Background: a ground stainless rod of 20 mm slides out of an electric cylinder's front collar, 50 mm each way at up to 220 mm/s. This part keeps dust off the bush behind it.

Requirements, measured from the collar's front face:

- It sits in a groove of 27 mm diameter, from 1.5 to 5.5 mm deep. The mouth in front is 25.6 mm wide; the bore behind is 21 mm.
- It goes in from the front by hand, without further parts, and stays in as the rod moves.
- With the rod drawn in, the ground surface ends 3 mm ahead of the face. The wiping edge must stay on it.
- The bush alone guides the rod.
- Life is 10 million double strokes in dry dust.
- Quantity: 3,000 a year.

A body that grips the groove and a lip that bends are both needed, so the wiper is one moulding in TPU, which is elastic and wears well.

The body is 27.2 mm across and 3.9 mm long, a light press in the 27 x 4 mm groove. To enter, it squeezes 0.8 mm a side through the 25.6 mm mouth and then springs out behind the ledge. Its bore is at least 21.2 mm, so the body never touches the rod and leaves guiding to the bush.

The lip leans forward and narrows from 1.4 mm at its root to 0.7 mm. Its edge is 19.6 mm free, which gives 0.2 mm of bite all round. It ends 0.7 mm ahead of the collar, well within the ground surface.

Outside, the mould parts at the body's shoulder. Inside, it parts where the bore is narrowest, at the lip's 19.6 mm edge, so flash can lie on the wiping edge. The core must shut off tightly at the lip's front face, and any flash is trimmed off before the wiper is fitted. Wear over the full life is to be tested.

CAD program (FreeCAD, mm):

```python
"""Wiper. Its rear lies at z = 0, 5.5 behind the collar's front face, and z points forward, out of the collar.
Its lip is drawn 0.2 into the rod, and its outside 0.1 into the groove."""

import FreeCAD as App
import Part
from FreeCAD import Vector

LEAD_IN = 0.5
WIPER_D = 27
WIPER_LONG = 4
WIPER_LIP = 2.2
ROD_D = 20


def cut_corners(points):
    """Points in the XZ plane along a turned outline given as (diameter, z) or (diameter, z, chamfer)."""
    spots, out = [Vector(p[0] / 2, 0, p[1]) for p in points], []
    for k, (p, here) in enumerate(zip(points, spots)):
        beside = (spots[k - 1], spots[(k + 1) % len(spots)])
        out += [here + (q - here).normalize() * p[2] for q in beside] if len(p) > 2 else [here]
    return out


def half_section(points):
    """The face that is revolved about z."""
    corners = cut_corners(points)
    return Part.Face(Part.makePolygon(corners + corners[:1]))


top, lip = WIPER_LONG - 0.1, WIPER_LONG + WIPER_LIP
section = half_section([(ROD_D + 1.6, 0), (WIPER_D + 0.2, 0, LEAD_IN), (WIPER_D + 0.2, top), (ROD_D + 4, top), (ROD_D + 1, lip), (ROD_D - 0.4, lip),
                        (ROD_D - 0.4, lip - 0.4), (ROD_D + 1.2, top)])

result = section.revolve(Vector(0, 0, 0), Vector(0, 0, 1), 360)
Part.show(result)
```
